Please design the upper brace of a welded outrigger. The outrigger has a horizontal beam with two vertical posts on it, and the brace joins the posts so that the beam does not carry the bending alone.

Measure from the front post's rear face and the beam's top face.
- The brace starts at 0 mm, centred 452 mm up.
- It ends on the second post's front face at 760 mm, centred 318 mm up.
- Both posts are 60 mm square tube. The second is 360 mm tall.

With the machine lifted and the outrigger hanging free, the brace sees about 1.2 kN of pull. The posts' walls cover both its ends. It works outdoors. Five are needed each year.

A drop of 134 mm in 760 mm is a 10° slope. Both posts are vertical, so both ends are sawn at the same 10° bevel and the piece is a long parallelogram, 772 mm along its centre line.

The material is 60 x 60 x 3 tube in S235, as wide as the posts. The pull alone gives 1,200 / 660 = 2 MPa, so strength does not set the size. Matching the posts does, and it makes the corners stiff, which a frame without diagonals needs.

At the rear the bevelled end is 61 mm tall and reaches 349 mm, 11 mm below the post's top, so there is room for the weld.

Welding shuts the tube, so a 4 mm hole in one side wall, 100 mm from the front end, lets the hot gas out. Left open outdoors, it would also let in rain, which would run to the closed rear end and stay there. So the hole is closed with a spot of weld once the frame is welded and cold, before it is painted. The program draws the brace as it goes to the welder, with the hole open.

CAD program (CadQuery, mm):

```python
"""Arm strut, the outrigger's upper brace. It is drawn level along x, from the centre of its front end, with z up; in place it slopes 10 degrees down to the rear."""

import math
import cadquery as cq

TUBE = 60
TUBE_WALL = 3
TUBE_R = 6
FACE_Y = -TUBE / 2
PAD_T = 10
STRUT_ANGLE = 10
STRUT_POST_Y = 900
ARM_POST_Y = TUBE + 2 * PAD_T
ARM_START = ARM_POST_Y + TUBE / 2


def bar(size, radius, start, end):
    """A square bar along x with rounded corners."""
    return (
        cq.Workplane("YZ", origin=(start, 0, 0))
        .rect(size, size)
        .extrude(end - start)
        .edges("|X")
        .fillet(radius)
    )


def vent(x):
    return cq.Workplane("XZ", origin=(x, -FACE_Y, 0)).circle(4 / 2).extrude(TUBE_WALL + 1)  # lets the welding gas out; closed with a spot of weld once the frame is cold


length = (STRUT_POST_Y - TUBE / 2 - ARM_START) / math.cos(math.radians(STRUT_ANGLE))
reach = TUBE / 2 * math.tan(math.radians(-STRUT_ANGLE))

tube = bar(TUBE, TUBE_R, -TUBE, length + TUBE).cut(
    bar(TUBE - 2 * TUBE_WALL, TUBE_R - TUBE_WALL, -TUBE, length + TUBE)
)
bevels = (
    cq.Workplane("XZ")
    .polyline([
        (-2 * reach, -TUBE),
        (length - 2 * reach, -TUBE),
        (length + 2 * reach, TUBE),
        (2 * reach, TUBE),
    ])
    .close()
    .extrude(TUBE, both=True)
)

result = tube.intersect(bevels).cut(vent(100))
```
